- The hard inside of a small barrel roller on an omni wheel, which lets the wheel slide sideways.
- Datum: the roller's middle, on its pin's axis.
- Pin: hardened steel, 2 mm diameter, fixed. The supports' faces are 19.6 mm apart.
- A rubber tread, 1.6 mm thick and 18.8 mm long, is bonded round it. The tread's outline is an arc of 24 mm radius, centred on the wheel's axle 17.5 mm from the pin. The rubber must not rub on the supports.
- Load 7.4 N in use, 41 N at worst; up to 0.35 m/s at the tread, dry, with some dust.
- Quantity: 24,000 a year.

PA6 runs on steel without grease, and at 24,000 a year moulding is the obvious process.

The outside follows an arc of 22.4 mm radius about the wheel's axle, which keeps the tread 1.6 mm thick along its length. That makes the core 9.8 mm across at its waist and about 5.7 mm at its ends. It parts at the waist, where the tread hides the gate.

A 4 mm collar, 0.25 mm high, stands out at each end. The collars meet the supports before the rubber can, on a small radius that keeps friction low. Overall length is 19.3 mm, which leaves 0.3 mm of float.

Two core pins meet in the middle of the bore, so it is 2.2 mm at the waist and widens by half a degree a side toward both ends. The roller therefore runs on a short band at its waist only while the load is at its middle. As the wheel turns, the load moves toward an end, and the roller tips by half a degree until that half of the bore lies on the pin. Wear at the waist and along both halves is to be tested.

The model, in CadQuery:

```python
"""Roller core. The bore is drafted from both ends, and is narrowest at its waist."""

import math
import cadquery as cq

WHEEL_R = 24
DRAFT = 1
ROLLER_D = 13
ROLLER_L = 18.8
ROLLER_AT = WHEEL_R - ROLLER_D / 2
TREAD = 1.6  # rubber over the core
COLLAR_D, COLLAR_H = 4, 0.25  # thrust collars keep the rubber off the spokes
PIN_D = 2
PIN_PLAY = 0.2
EDGE = 0.3


def barrel(arc_r):
    """Half section of a barrel about z whose outline is a circle about the wheel's axle."""
    end_r = math.sqrt(arc_r**2 - (ROLLER_L / 2) ** 2) - ROLLER_AT
    return (
        cq.Workplane("XZ")
        .moveTo(0, -ROLLER_L / 2)
        .lineTo(end_r, -ROLLER_L / 2)
        .threePointArc((arc_r - ROLLER_AT, 0), (end_r, ROLLER_L / 2))
        .lineTo(0, ROLLER_L / 2)
        .close()
    )


def core_outside():
    collars = cq.Workplane("XY").cylinder(ROLLER_L + 2 * COLLAR_H, COLLAR_D / 2)
    return barrel(WHEEL_R - TREAD).revolve(360, (0, 0, 0), (0, 1, 0)).union(collars)


end, waist = ROLLER_L / 2 + COLLAR_H, (PIN_D + PIN_PLAY) / 2
mouth = waist + (end - EDGE) * math.tan(math.radians(DRAFT / 2))
bore = (
    cq.Workplane("XZ")
    .polyline([(0, -end), (mouth + EDGE, -end), (mouth, EDGE - end), (waist, 0), (mouth, end - EDGE), (mouth + EDGE, end), (0, end)])
    .close()
    .revolve(360, (0, 0, 0), (0, 1, 0))
)

result = core_outside().cut(bore)
```
